- Carries one grooved track roller inside a carriage and fixes its position; the opposite roller is the adjustable one.
- Datum: the roller's outer side face. Distances run into the carriage.
- Roller: 8 mm bore, 11 mm wide. Its inner ring must be clamped.
- Next come a ground support washer, 6.1 mm bore, from 11 to 12.2 mm, and the carriage wall with a 6 mm bore, from 12.2 to 15.5 mm.
- A 1 mm washer and a 5 mm high M5 locknut sit on the wall. Everything must end below the mounting face at 23 mm.
- On the outer side the stud goes in through a 12.5 mm hole and may stand out 3 mm at most.
- It must be held from outside while the nut is tightened.
- Worst load: 440 N along the axis, acting 14 mm out on the roller, with 760 N sideways.
- 1,600 a year.

The load bends the stud where it enters the carriage wall: 440 N x 14 mm + 760 N x 6.7 mm = 11.3 N m. On a 6 mm shank that is about 540 MPa, too much for plain steel, so it is turned from 42CrMo4, bought quenched and tempered, which yields at about 900 MPa in bar up to 16 mm. Soft-annealed bar won't do.

From the outside inward:
- A head 12 mm across and 3 mm thick, which just passes the 12.5 mm hole and ends flush. A slot 1.6 mm wide takes a screwdriver.
- A 7.99 mm seat for the roller. It ends 0.3 mm short of the support washer, so the nut clamps the inner ring between head and washer and not the stud's own step.
- A 5.98 mm shank in the carriage's bore.
- An M5 thread, ending 22.2 mm from the datum, 0.8 mm below the mounting face.

Lead-in chamfers of 0.4 mm on seat and shank help it through ring and wall.

The model, in build123d:

```python
"""Concentric stud. z runs into the carriage; the datum, the roller's outer side face, is at z = 5."""

from build123d import *

SHAFT_Z = 10.5
CAR_LOW = 2
ROLLER_BORE = 8
ROLLER_B = 11
SUPPORT_T = 1.2
ROLLER_PAD = SHAFT_Z + ROLLER_B / 2 + SUPPORT_T
STUD_STEP = ROLLER_PAD - SUPPORT_T - 0.3  # short of the support washer, so that the locknut clamps the inner ring
STUD_HEAD = 12
STUD_SHANK = 6
STUD_NECK = 19.9
STUD_D = 5
STUD_TIP = 27.2
STUD_PLAY = 0.02
LEAD_IN = 0.4
DRIVER_SLOT = 1.6
DRIVER_DEPTH = 1.2
LOW = (Align.CENTER, Align.CENTER, Align.MIN)


def outline(points, radius=0):
    with BuildSketch(mode=Mode.PRIVATE) as sketch:
        with BuildLine():
            Polyline(*points, close=True)
        make_face()
        if radius:
            fillet(sketch.vertices(), radius)
    return sketch.sketch


def turned(points):
    """A half section (radius, z) turned about z."""
    with BuildPart(mode=Mode.PRIVATE) as part:
        revolve(Plane.XZ * outline(points), Axis.Z)
    return part.part


def ring(bore, outside, z0, z1):
    return turned([(bore / 2, z0), (outside / 2, z0), (outside / 2, z1), (bore / 2, z1)])


throw = 0

seat, shank, tip, shoulder = ROLLER_BORE / 2 - 0.005, (STUD_SHANK - STUD_PLAY) / 2, STUD_D / 2, SHAFT_Z - ROLLER_B / 2
with BuildPart() as part:
    add(ring(0, STUD_HEAD, CAR_LOW, shoulder))
    chamfer(part.edges().filter_by(GeomType.CIRCLE).sort_by(Axis.Z)[-1], 0.3)
    with Locations((throw, 0)):
        add(turned([(0, shoulder), (seat, shoulder), (seat, STUD_STEP - LEAD_IN), (seat - LEAD_IN, STUD_STEP), (0, STUD_STEP)]))
    add(turned([(0, STUD_STEP), (shank, STUD_STEP), (shank, STUD_NECK - LEAD_IN), (tip, STUD_NECK), (tip, STUD_TIP - 0.5), (tip - 0.5, STUD_TIP), (0, STUD_TIP)]))
    with Locations((0, 0, CAR_LOW)):
        Box(STUD_HEAD, DRIVER_SLOT, DRIVER_DEPTH, align=LOW, mode=Mode.SUBTRACT)

result = part.part
```
